Wanted: the barrel of a single-acting lift cylinder, 60 mm bore, built for 140 bar. Heights are from the foot pin, along the axis.

- The base, 73 mm outside, is welded on at 33, with a 60 mm spigot up to 40.
- The rod gland, also 73 mm outside, screws in with M64 x 1.5 and seats on the barrel's end at 599. Its plain 60 mm spigot reaches from 586 down to 568.5, with an O-ring at 574.
- The piston seal runs between them for 486 mm and is put in from the top.
- Three things sit on one side: a welded port boss at 48, 24 mm across and 14 long, with its outer face 48 from the axis; a welded clip boss at 158, 16 across and 19.5 long, face at 55; an M5 drain fitting at 563.

The rod side carries no pressure. 1000 a year.

At 140 bar a 6.5 mm wall works at 14 x 60 / (2 x 6.5) = 65 N/mm². The flat for the port boss leaves 4 mm, which alone would see 105, and the welded boss backs it up. S355 takes this and welds well to the base. The outside is then 73 mm, flush with base and gland.

Both ends are turned. The foot has a 3 mm bevel for the weld. At the top the thread is larger than the bore, so the piston seal passes it untouched, and a 4 mm long cone from 62 to 60 mm eases it in. A 3 mm groove gives the threading tool its run-out. Below the cone the seal still has to cross the drain hole at 563, where a sharp inner edge can nick the lip. That edge is therefore rounded by 0.5 mm and runs out into the bore at 20°. This is done after honing, and the edge is left free of burrs before the piston goes in.

The flats and the 5 mm port are milled. Welding the two bosses distorts the bore, so it is honed to H8 after that, right through, before the base closes it.

The part in OpenSCAD (millimetres):

```openscad
// Barrel. The origin is the foot pin; both ports face +y.

$fn = 192;
eps = 0.01;

BARREL_D = 73;
BORE = 60;
BARREL_Z = 33;
WELD_BEVEL = 3;
THREAD_Z = 586;
BARREL_TOP = 599;
GLAND_THREAD = 64;
RELIEF_W = 3;
PORT_Z = 48;
PORT_SEAT = 34;
PORT_D = 24;
PORT_BORE = 5;
DRAIN_Z = 563;
DRAIN_SEAT = 36;
DRAIN_SPOT = 11;
DRAIN_BORE = 5;
DRAIN_EDGE = 0.5;
EDGE_SLOPE = 20;
TUBE_CLIP_AT = 110;
CLIP_BOSS_D = 16;
CLIP_BOSS_SEAT = 35.5;

RELIEF_Z = THREAD_Z - 1 - RELIEF_W;

outside = BARREL_D / 2;
inside = BORE / 2;
thread = GLAND_THREAD / 2;

// The wall as (radius, z), revolved about z.
module tube() {
    rotate_extrude()
        polygon([
            [inside, BARREL_Z],
            [outside - WELD_BEVEL, BARREL_Z],
            [outside, BARREL_Z + WELD_BEVEL],
            [outside, BARREL_TOP - 0.5],
            [outside - 0.5, BARREL_TOP],
            [thread + 0.3, BARREL_TOP],
            [thread, BARREL_TOP - 0.3],
            // thread relief
            [thread, RELIEF_Z + RELIEF_W],
            [thread + 0.2, RELIEF_Z + RELIEF_W],
            [thread + 0.2, RELIEF_Z],
            // seal lead-in
            [inside + 1, RELIEF_Z],
            [inside, RELIEF_Z - 4]
        ]);
}

// A flat seat on the +y side, cut from the outside.
module spot_face(z, seat, d) {
    translate([0, seat, z])
        rotate([-90, 0, 0])
            cylinder(d = d, h = 5);
}

// A spot face with a hole through the wall.
module port(z, seat, spot, d) {
    spot_face(z, seat, spot);
    translate([0, seat - 10, z])
        rotate([-90, 0, 0])
            cylinder(d = d, h = 10 + eps);
}

// A hole through the wall. Its inner edge is rounded, then slopes out to meet the curved bore all round.
module eased_hole(z, seat, d, edge) {
    end_r = d / 2 + edge * (1 - sin(EDGE_SLOPE)) + 1;
    end_h = edge * (1 - cos(EDGE_SLOPE)) - tan(EDGE_SLOPE);
    translate([0, inside, z])
        rotate([-90, 0, 0])
            rotate_extrude()
                polygon([
                    [0, seat - inside + eps],
                    [d / 2, seat - inside + eps],
                    for (a = [90 : -10 : EDGE_SLOPE])
                        [d / 2 + edge * (1 - sin(a)), edge * (1 - cos(a))],
                    [end_r, end_h],
                    [0, end_h]
                ]);
}

module barrel() {
    difference() {
        tube();
        port(PORT_Z, PORT_SEAT, PORT_D, PORT_BORE);        // pressure port
        spot_face(DRAIN_Z, DRAIN_SEAT, DRAIN_SPOT);
        eased_hole(DRAIN_Z, DRAIN_SEAT, DRAIN_BORE, DRAIN_EDGE); // M5 drain; the piston seal crosses it
        spot_face(PORT_Z + TUBE_CLIP_AT, CLIP_BOSS_SEAT, CLIP_BOSS_D);
    }
}

barrel();
```
